- Hinge half at the root of a drone's folding arm.
- Datum: arm axis at the hinge; X outward, Y to the folding side, Z up.
- Two 16 mm stub pins at (0,15), one from above, one from below, shouldered at Z ±34 and each kept in by a clip at Z ±19.4 to ±20.7. The fork's ears start at Z ±35, end at X 65 and hold the pins in bushes at about ±38.
- Arm tube: 59.9 mm outside, starting at X 84; M5 cross bolt at X 95.
- Fork's cheek at X −26. Two sprung pads press on it at Y −35, Z ±17: 13 mm bores, 10.2 mm long from the cheek, 400 N each.
- Latch lever: web 14 mm thick, on an 8 mm shoulder screw at (52,−33), from above.
- Six leads, held in a 43 mm bore at X 70, swing out toward +Y as the arm folds 135°.
- Folded, the arm lies in a 67 mm jaw at X 107 to 133.
- Load: 970 N upward at X 570. Outdoors.
- 200 a year.

970 N at 570 mm puts 553 N m through this piece. The pins' bushes stand about 76 mm apart, so each pin pushes with some 7.3 kN. That calls for 7075-T6, milled from solid. Each pin seat is 13 mm deep, and the load acts 10.5 mm outside its middle, so its outer edge sees 7,300 / (16 × 13) × (1 + 6 × 10.5 / 13) = 205 MPa.

Between the seats a slot 42 mm high opens toward +Y. The leads swing out there, which is why stub pins replace one long pin.

The tube's socket is 56 mm long and bored to 60.2 mm, for an even bond line of 0.15 mm. Outside it measures 67 mm to suit the jaw, and 65.6 mm over its last 18 mm.

The heel stops 0.4 mm short of the cheek. The sprung pads take up play first, and after 0.4 mm the heel is solid. A second slot, 14.7 mm high, takes the lever's web. Two windows take out weight, one between pins and socket and one behind the pads' bores.

The part in CadQuery (millimetres):

```python
"""Tongue."""

import cadquery as cq

BOND_SEAT = 60.2  # beaded epoxy, injected at the bolt holes, keeps a bond line of 0.15; the bolts go in wet with sealant
CLEAR = {3: 3.4, 4: 4.5, 5: 5.5, 6: 6.6, 8: 9}  # ISO 273 clearance holes
CABLE_WAY = 43
PIN_Y = 15
SOCKET_D = 68
HEEL = -26
CHEEK_Y = -44
TONGUE_H, TONGUE_FLANGE, TONGUE_SEAT, TONGUE_MOUTH, TONGUE_BOLT, TONGUE_BAND, BAND_D = 68, 72, 84, 140, 95, 122, 65.6
SHOULDER_D, SHOULDER_L, FLANGE_HOLES, FLANGE_HOLE_D = 73, 4, ((-35, -29), (-35, 29)), 9
PIN_D = 16
LATCH_PIN_D = 8
CABLE_SLOT = 21
STOPS = ((-35, -17), (-35, 17))
STOP_BORE = 13
STOP_L = 5
HEEL_GAP = 0.4
STACK_H = 5.2
LATCH_AT = (52, -33)
LATCH_WEB = 14
LATCH_SLOT = 7.7
PIN_PLAY = 0.03
SHANK_L, SHANK_FLOOR, SHANK_SINK_D = 50, -22, 14  # the lever turns on an ISO 7379 shoulder screw, which comes out from above with the arm folded
SHANK_TOP = SHANK_FLOOR + SHANK_L


def station(x):
    """The workplane across X at x: its sketches are in (y, z), and it extrudes toward +X."""
    return cq.Workplane("YZ", origin=(x, 0, 0))


def flank(y):
    """The workplane across Y at y: its sketches are in (x, z), and it extrudes toward -Y."""
    return cq.Workplane("XZ", origin=(0, y, 0))


def oblong(x0, x1, y0, y1, radius):
    return (
        cq.Sketch()
        .push([((x0 + x1) / 2, (y0 + y1) / 2)])
        .rect(x1 - x0, y1 - y0)
        .reset()
        .vertices()
        .fillet(radius)
        .reset()
    )


def tube_seat(mouth, floor, way_length, way_d=CABLE_WAY):
    """A socket along X for an arm tube, with its lead-in and the cable way behind it."""
    way, radius = (1 if floor > mouth else -1), BOND_SEAT / 2
    profile = [(mouth, 0), (mouth, radius + 0.8), (mouth + way * 0.8, radius), (floor, radius), (floor, way_d / 2),
               (mouth + way * way_length, way_d / 2), (mouth + way * way_length, 0)]
    return cq.Workplane("XY").polyline(profile).close().revolve(360, (0, 0, 0), (1, 0, 0))


def shank_seat(spot, top):
    """For a shoulder screw: room for its head, a reamed bore on whose floor it seats, and its thread through to the underside."""
    seat = cq.Workplane("XY", origin=(*spot, top))
    return (
        seat.circle(SHANK_SINK_D / 2).extrude(-(top - SHANK_TOP + 0.2))
        .union(cq.Workplane("XY", origin=(*spot, top)).circle((LATCH_PIN_D + PIN_PLAY) / 2).extrude(-(top - SHANK_FLOOR)))
        .union(cq.Workplane("XY", origin=(*spot, top)).circle(6 / 2).extrude(-2 * top))
    )


top, heel = TONGUE_H / 2, HEEL + HEEL_GAP
tongue = (
    cq.Workplane("XY")
    .polyline([(heel, CHEEK_Y), (TONGUE_FLANGE, CHEEK_Y), (TONGUE_FLANGE, 34), (-12, 34), (heel, 10)])
    .close()
    .extrude(top, both=True)
    .edges("|Z and (not >X) and (not <Y)")
    .fillet(12)
)
tongue = (
    tongue
    .union(station(TONGUE_FLANGE).placeSketch(oblong(CHEEK_Y, 34, -top - 4, top + 4, 12)).extrude(TONGUE_SEAT - TONGUE_FLANGE))
    .union(
        station(TONGUE_SEAT).circle(SHOULDER_D / 2).extrude(SHOULDER_L)
        .intersect(flank(34).rect(400, 400).extrude(100))
    )
    .union(station(TONGUE_SEAT).circle((SOCKET_D - 1) / 2).extrude(TONGUE_BAND - TONGUE_SEAT))
    .union(station(TONGUE_BAND).circle(BAND_D / 2).extrude(TONGUE_MOUTH - TONGUE_BAND))
    .cut(station(TONGUE_SEAT).pushPoints(FLANGE_HOLES).circle(FLANGE_HOLE_D / 2).extrude(-8))
)
for side in (-1, 1):  # the heel clears the fork's inside corners
    tongue = tongue.cut(
        flank(-14)
        .polyline([(heel, side * (top - 10)), (heel, side * top), (heel + 10, side * top)])
        .close()
        .extrude(30)
    )
tongue = (
    tongue
    .cut(flank(40).placeSketch(oblong(-50, 26, -CABLE_SLOT, CABLE_SLOT, 8)).extrude(40))  # the cables swing out here
    .cut(flank(-24).placeSketch(oblong(-50, TONGUE_FLANGE + 3, -LATCH_WEB / 2, LATCH_SLOT, 5)).extrude(30))
)
for window in ((16, 63, -19, 27, 10), (-10, 41, -39, -24, 6.5)):  # lightening windows
    tongue = tongue.cut(cq.Workplane("XY", origin=(0, 0, -top)).placeSketch(oblong(*window)).extrude(2 * top))
tongue = tongue.cut(tube_seat(TONGUE_MOUTH, TONGUE_SEAT, TONGUE_MOUTH - HEEL))
for side in (-1, 1):  # the lead-ins clear the pins' inside corners
    tongue = (
        tongue
        .copyWorkplane(cq.Workplane(cq.Plane((0, PIN_Y, side * top), (1, 0, 0), (0, 0, side))))
        .pushPoints([(0, 0)])
        .cskHole(PIN_D, PIN_D + 0.6, 90, top)
    )
tongue = (
    tongue
    .cut(station(HEEL).pushPoints(STOPS).circle(STOP_BORE / 2).extrude(STOP_L + STACK_H))
    .cut(shank_seat(LATCH_AT, top))
    .cut(cq.Workplane("XY", origin=(TONGUE_BOLT, 0, top)).circle(CLEAR[5] / 2).extrude(-TONGUE_H))
)

result = tongue
```
